Each of the two lid hinges on a benchtop centrifuge turns on a steel pin held at both ends above the deck. Design the support for one pin end. Four per machine makes 6,000 a year.

Datum: the deck's top face and the middle of the hinge. The pin is 8 mm in diameter and 32 mm long, its axis 12.1 mm above the deck. It must not turn or creep out. The lid's leaf on it is 17.5 mm wide and needs 0.5 mm of play between the two supports. The deck is 2 mm thick, with a 5.5 mm hole 23.5 mm from the middle, straight below the pin's line and reached from underneath.

As the lid opens through 69°, its steel rear wall sweeps over the support, 10.1 mm from the pin's axis at the nearest. The lid's plastic shell swings down behind the support: at 69° its rim is 9.1 mm behind the pin's axis and 7.2 mm below it.

A 220 N gas spring stands outside the left hinge and loads it with 220 × 355 / 316 = 247 N, upward. Each support takes half, 124 N.

With 6,000 a year and one constant cross-section, the cheapest route is to saw 20 mm lengths from a profiled 6061-T6 bar, then drill them.

The section is 16 mm wide and 18.6 mm high. Its top corners have a 4 mm radius, and they need it: a square corner would reach 10.3 mm from the pin's axis and touch the lid's wall at 10.1 mm. Rounded, it reaches 8.7 mm. The back, 8 mm from the axis, clears the rim of the open lid's shell by 9.1 − 8 = 1.1 mm, so the section must not grow wider there.

The pin's bore is blind, 7 mm deep and 7.97 mm wide for a press fit. The pin bottoms in both blocks, so 32 − 2 × 7 = 18 mm remains between them. That gives the leaf its 0.5 mm of play without any measuring at assembly.

One M5 thread, 10 mm deep, enters from below, 5 mm clear of the bore's end. A single screw is enough, because the pin joins the two blocks and stops them turning. Even if one block had to resist tipping alone, with its load at the middle of the hinge, its screw would carry 124 × 29 / 5.5 = 650 N, little for M5.

The model, in FreeCAD:

```python
"""Hinge block.

The origin is on the pin's axis, 12.1 mm above the deck, in the face beside the leaf,
9 mm from the middle of the hinge; x points away from the leaf and z up.
"""

import FreeCAD as App
import Part
from FreeCAD import Vector

PRESS = 0.03  # interference of pins and bushes in reamed holes
TAP_DRILL = {4: 3.3, 5: 4.2, 6: 5, 8: 6.8}
DECK_Z = 270
LID_Z = 278
HINGE_BORE = 4.1
HINGE_PIN = 8
HINGE_Z = LID_Z + HINGE_BORE
BLOCK = (20, 16)
BLOCK_TOP = 6.5
BLOCK_ROUND = 4
BLOCK_BORE, BLOCK_SCREW, BLOCK_THREAD = 7, 14.5, 10  # the pin bottoms in both blocks and sets their gap


def rod(start, way, d, length):
    return Part.makeCylinder(d / 2, length, Vector(*start), Vector(*way))


def threaded(start, way, m, depth):
    """A blind tapped hole, with its tap drill going on below the thread."""
    return rod(start, way, m, depth).fuse(rod(start, way, TAP_DRILL[m], depth + 0.6 * m)).removeSplitter()


foot = DECK_Z - HINGE_Z
knuckle = Part.makeBox(BLOCK[0], BLOCK[1], BLOCK_TOP - foot, Vector(0, -BLOCK[1] / 2, foot))
top_sides = [
    e for e in knuckle.Edges
    if e.CenterOfMass.z > BLOCK_TOP - 0.01 and abs(e.CenterOfMass.y) > BLOCK[1] / 2 - 0.01
]
knuckle = knuckle.makeFillet(BLOCK_ROUND, top_sides)
knuckle = knuckle.cut(rod((0, 0, 0), (1, 0, 0), HINGE_PIN - PRESS, BLOCK_BORE))
knuckle = knuckle.cut(threaded((BLOCK_SCREW, 0, foot), (0, 0, 1), 5, BLOCK_THREAD))

result = knuckle.removeSplitter()
Part.show(result)
```
